Under each foot of a shuffling toy, a sole closes the hollow shell and carries two one-way rollers. Heights are from the foot's underside, other places from the point below the ankle.

The rollers are 11 mm across and 12 mm wide, on 2 x 16 mm axles 3.8 mm up, so they stand 1.7 mm below the foot. They lie 47 and 12 mm ahead and 2 mm outward. Each has a pawl on a like axle, 8.5 mm behind it at the same height. The shell's ribs, 1.3 mm thick, come down to 4.9 mm over both ends of all four axles. Its wall, 1.8 mm thick, follows the toes, and the sole fits inside it. Bosses for 2.6 mm screws end 3.3 mm up: 43 ahead and 17 inward, 41 ahead and 22 outward, 10 behind.

The toy's whole 5.1 N may rest on one axle, with as much again lengthways. The left foot needs 200,000 soles a year.

Axles that drop in from above make quick work at the bench, so the sole is an ABS plate with open-topped slots, and the shell's ribs close them. The plate is 1.5 mm thick, lies flush, and keeps 0.35 mm from the shell's wall.

Each roller and its pawl stand between two cheeks, 2.8 mm thick and 12.4 mm apart. The slots are 2.06 mm wide and stop 0.9 mm short of the cheeks' outer faces, so a 16 mm axle cannot wander out. The floor pushes a loaded axle up against the shell's ribs, which bear the weight: 5.1/(2 x 1.3) = 2.0 N/mm. The cheeks take the lengthways push, on about 1.8 mm at each end: 5.1/(2 x 1.8) = 1.4 N/mm. Ribs and slots are flat, so the round axle touches them along lines. By Hertz's formula, with the axle's 1 mm radius and 2,600 MPa for the stiffness of ABS under steel, the pressure peaks at √(2.0 x 2,600/(π x 1)) = 41 MPa on the ribs and √(1.4 x 2,600/(π x 1)) = 34 MPa on the cheeks. ABS that yields at 40 MPa begins to give under such a line at about 1.7 times that, 68 MPa, so both hold.

The windows are 12.2 x 11.2 mm. At the plate's upper face the roller is only 10 mm long, so it has 0.6 mm fore and aft. A shallow relief gives the pawl room. Three tubes meet the bosses, with the screw heads sunk 1.9 mm into them from below. The heads are about 2.2 mm high and stand 0.3 mm proud, which the rollers keep well off the floor. Everything draws straight up or down, so a two-plate mould does it.

The model, in FreeCAD:

```python
"""Left sole. Z is up from the foot's underside, -Y is ahead and +X outward; the point below the ankle is at X 0, Y 13."""

import math
import FreeCAD as App
import Part
from FreeCAD import Vector

WALL = 1.8
DRAFT = 1.5
PIN_DRAFT = 0.7
SINK = 0.5  # lofts begin this far behind their parting
CLEAR_D = 2.8
WELL_D = 5.6
TUBE_D = 8
HIP, ANKLE = (13, 127), (13, 25)
CRANK = (-12, 118)
SOLE_Z = 1.5
FOOT_ROWS = [(-48, 1, 3, 1, 2), (-45, -20, 25, 6, 3), (-38, -25, 30, 10, 3), (-24, -26, 28.5, 17, 2.4), (-12, -26, 26.5, 25, 1.8), (-3, -25.5, 25, 31, 1.55), (10, -25, 23.5, 32, 1.5),
             (20, -22, 21, 32, 1.5), (27, -15, 14.5, 27, 1.6), (31.5, -1, 1, 2, 2)]
TOES = [[(-23, -61, 1, 1.5), (-22.6, -57, 5.2, 9), (-22, -51, 8, 14.5), (-21, -44, 9.4, 17.5), (-18, -30, 10, 19.5), (-14, -16, 9.5, 22), (-8, -3, 7, 23)],
        [(4, -64.5, 1, 1.5), (4, -60, 5.6, 10), (4, -54, 8.6, 16), (3.8, -46, 10, 19.5), (3, -32, 10.5, 22), (2, -17, 10, 26), (1, -4, 7.5, 28)],
        [(30.5, -58.5, 1, 1.5), (30, -54.5, 5.2, 9), (29, -48.5, 8, 14.5), (27, -42, 9.4, 17.5), (22.5, -28, 10, 19.5), (16.5, -14, 9.5, 22), (9, -1, 7, 23)]]
FOOT_SCREWS, SOLE_THICK = [(-17, -30), (22, -28), (0, 23)], 1.5
ROLLERS = [(2, -34), (2, 1)]
ROLLER_D = 11
ROLLER_WIDTH = 12
PAWL_BACK = 8.5
CRANK_RADIUS = 5


def polar(at, length, angle):
    return (at[0] + length * math.cos(math.radians(angle)), at[1] + length * math.sin(math.radians(angle)))


def bearing(a, b):
    return math.degrees(math.atan2(b[1] - a[1], b[0] - a[0]))


def post(at, d, tip, root, draft=PIN_DRAFT):
    """A round boss or core pin along Z, d across at its tip and wider toward its root."""
    height = abs(root - tip)
    base, way = Vector(at[0], at[1], tip), Vector(0, 0, root - tip)
    if not draft:
        return Part.makeCylinder(d / 2, height, base, way)
    return Part.makeCone(d / 2, d / 2 + height * math.tan(math.radians(draft)), height, base, way)


def prism(x0, x1, y0, y1, tip, root, draft=DRAFT):
    """An oblong drawn up along Z with draft: wider toward its root."""
    grown = (tip - root) * math.tan(math.radians(draft))
    wedge = Part.makeWedge(x0 - grown, root, -y1 - grown, -y1, x0, x1 + grown, tip, -y0 + grown, -y0, x1)
    return wedge.rotated(Vector(0, 0, 0), Vector(1, 0, 0), 90)


def block(x0, x1, y0, y1, z0, z1):
    return Part.makeBox(x1 - x0, y1 - y0, z1 - z0, Vector(x0, y0, z0))


def glide(stations, rows):
    """A smooth curve through rows of numbers, which never overshoots them."""
    steps = [b - a for a, b in zip(stations, stations[1:])]
    rates = [[(v - u) / h for u, v in zip(a, b)] for a, b, h in zip(rows, rows[1:], steps)]
    slopes = [rates[0]]
    for a, b, g, h in zip(rates, rates[1:], steps, steps[1:]):
        slopes.append([3 * (g + h) * p * q / ((2 * h + g) * q + (h + 2 * g) * p) if p * q > 0 else 0 for p, q in zip(a, b)])
    slopes.append(rates[-1])

    def at(s):
        k = min(max(sum(s >= station for station in stations) - 1, 0), len(steps) - 1)
        t, h = (s - stations[k]) / steps[k], steps[k]
        return [(1 + 2 * t) * (1 - t) ** 2 * a + t * (1 - t) ** 2 * h * p + t * t * (3 - 2 * t) * b + t * t * (t - 1) * h * q
                for a, b, p, q in zip(rows[k], rows[k + 1], slopes[k], slopes[k + 1])]
    return at


def ease(t):
    t = min(max(t, 0), 1)
    return t * t * (3 - 2 * t)


def limb(spine, fullness=2):
    """Rows square to a spine of (x, y, half width, height)."""
    rows, along = [], 0
    for k, p in enumerate(spine):
        if k:
            along += math.dist(spine[k - 1][:2], p[:2])
        turn = bearing(spine[max(k - 1, 0)], spine[min(k + 1, len(spine) - 1)])
        rows.append((along, polar(p, p[2], turn + 90), polar(p, p[2], turn - 90), p[3], fullness))
    return rows


class Skin:
    """A sculpted half body that stands on the XY plane and draws along Z.

    A row is (station, one rim, other rim, height, fullness).
    """

    def __init__(self, rows):
        self.first, self.last = rows[0][0], rows[-1][0]
        shapes, turn = [], None
        for _, a, b, high, full in rows:
            way = bearing(a, b)
            turn = way if turn is None else turn + (way - turn + 180) % 360 - 180
            shapes.append([(a[0] + b[0]) / 2, (a[1] + b[1]) / 2, turn, math.dist(a, b) ** 2 / 4, high ** 2, full])
        self.row = glide([r[0] for r in rows], shapes)

    def plain(self, s, t):
        """The bare loft at station s, and share t of the way from rim to rim."""
        x, y, turn, half, high, full = self.row(s)
        half, high = math.sqrt(half), math.sqrt(high) + SINK
        c, r = -math.cos(math.pi * t), abs(math.sin(math.pi * t))
        size = (abs(c) ** full + r ** full) ** (-1 / full)
        p = size * c * (1 - min(math.tan(math.radians(DRAFT)) * high / half, 0.3) * size * r)
        return Vector(*polar((x, y), half * p, turn), high * size * r - SINK)

    def normal(self, s, t):
        ds = 0.01
        along = self.plain(min(s + ds, self.last), t) - self.plain(max(s - ds, self.first), t)
        across = self.plain(s, min(t + 0.002, 1)) - self.plain(s, max(t - 0.002, 0))
        n = along.cross(across)
        n.normalize()
        middle = (self.plain(s, 0) + self.plain(s, 1)) * 0.5
        return n * math.copysign(1, n.dot(self.plain(s, t) - middle))

    def point(self, s, t, wall):
        """The inside of a wall there."""
        p = self.plain(s, t) - self.normal(s, t) * wall
        return p - Vector(0, 0, SINK * (1 - ease(p.z / 2)))

    def stations(self, step):
        """An even number of stations, at equal steps along the outside."""
        start, end = self.first, self.last
        fine = [start + (end - start) * (1 - math.cos(math.pi * k / 400)) / 2 for k in range(401)]
        run = [0]
        for a, b in zip(fine, fine[1:]):
            run.append(run[-1] + sum((self.plain(b, t) - self.plain(a, t)).Length for t in (0, 0.5, 1)) / 3)
        count, at = max(round(run[-1] / step), 6) | 1, glide(run, [[s] for s in fine])
        return [start, *(at(run[-1] * k / count)[0] for k in range(1, count)), end]

    def section(self, s, count, wall, flat=False):
        points = [self.point(s, k / (count - 1), wall) for k in range(count)]
        if flat:
            way = Vector(*polar((0, 0), 1, self.row(s)[2] + 90), 0)
            mean = sum(p.dot(way) for p in points) / count
            points = [p - way * (p.dot(way) - mean) for p in points]
        curve = Part.BSplineCurve()
        curve.interpolate(Points=points, Parameters=[float(k) for k in range(count)])
        return Part.Wire([curve.toShape(), Part.LineSegment(points[-1], points[0]).toShape()])

    def room(self, step=3, count=21, wall=WALL):
        stations = self.stations(step)
        sections = [self.section(s, count, wall, s in (stations[0], stations[-1])) for s in stations]
        return Part.makeLoft(sections, True, False, False, 8)


INSTEP = Skin([(y, (a, y), (b, y), high, full) for y, a, b, high, full in FOOT_ROWS])
TOE = [Skin(limb(spine, 2.4)) for spine in TOES]


def turned(p, angle, about=(0, 0)):
    return polar(about, math.dist(about, p), bearing(about, p) + angle)


SIDES = LEFT, RIGHT = 1, -1
CRANK_TURN = {LEFT: 0, RIGHT: 180}
CRANK_PIN = {side: polar(CRANK, CRANK_RADIUS, CRANK_TURN[side]) for side in SIDES}
SLOT_TURN = sum(bearing(HIP, pin) for pin in CRANK_PIN.values()) / 2
LEG_TURN = {side: bearing(HIP, CRANK_PIN[side]) - SLOT_TURN for side in SIDES}
ANKLE_AT = {side: turned(ANKLE, LEG_TURN[side], HIP) for side in SIDES}
FOOT_Z = SOLE_Z + ANKLE_AT[LEFT][1] - ANKLE[1]
AXLE_Z = ROLLER_D / 2 - FOOT_Z


def foot_hollow(wall, height):
    """The foot's hollow at a height, as a flat face."""
    level = Part.makePlane(200, 200, Vector(-100, -100, height))
    faces = []
    for skin in (INSTEP, *TOE):
        faces += skin.room(3, 17, wall).common(level).Faces
    return Part.Shell(faces[0].fuse(faces[1:]).Faces).removeSplitter().Faces[0]


def cheeks(tip, root):
    """A rib at each end of a roller's and its pawl's axle."""
    near = ROLLER_WIDTH / 2 + 0.2
    ribs = []
    for x, y in ROLLERS:
        for way in SIDES:
            x0, x1 = sorted((x + way * near, x + way * (near + 2.8)))
            ribs.append(prism(x0, x1, y - 2.6, y + PAWL_BACK + 2.6, tip, root, draft=0.5))
    return ribs


def make_left_sole():
    """It closes the foot from below, and carries the rollers and pawls.."""
    half = ROLLER_WIDTH / 2 + 0.2
    height = SOLE_THICK + 0.1
    plate = foot_hollow(WALL + 0.35, height).translated(Vector(0, 0, -height)).extrude(Vector(0, 0, SOLE_THICK))
    slots = [block(x - 8.1, x + 8.1, y + back - 1.03, y + back + 1.03, AXLE_Z - 1.02, 9) for x, y in ROLLERS for back in (0, PAWL_BACK)]
    ribs = [rib.cut(slots) for rib in cheeks(AXLE_Z + 1.05, 1)]
    sole = plate.fuse(ribs + [post(at, TUBE_D, 3.3, 1) for at in FOOT_SCREWS])
    room = [block(x - half + 0.1, x + half - 0.1, y - 5.6, y + 5.6, -1, SOLE_THICK + 0.01) for x, y in ROLLERS]
    room += [block(x - half + 0.1, x + half - 0.1, y + 5, y + PAWL_BACK + 2.2, SOLE_THICK - 0.4, SOLE_THICK + 0.01) for x, y in ROLLERS]  # room under the pawl
    room += [post(at, WELL_D, 1.9, -1).fuse(post(at, CLEAR_D, 1, 5, 0)) for at in FOOT_SCREWS]
    return sole.cut(room).removeSplitter()


result = make_left_sole()
Part.show(result)
```
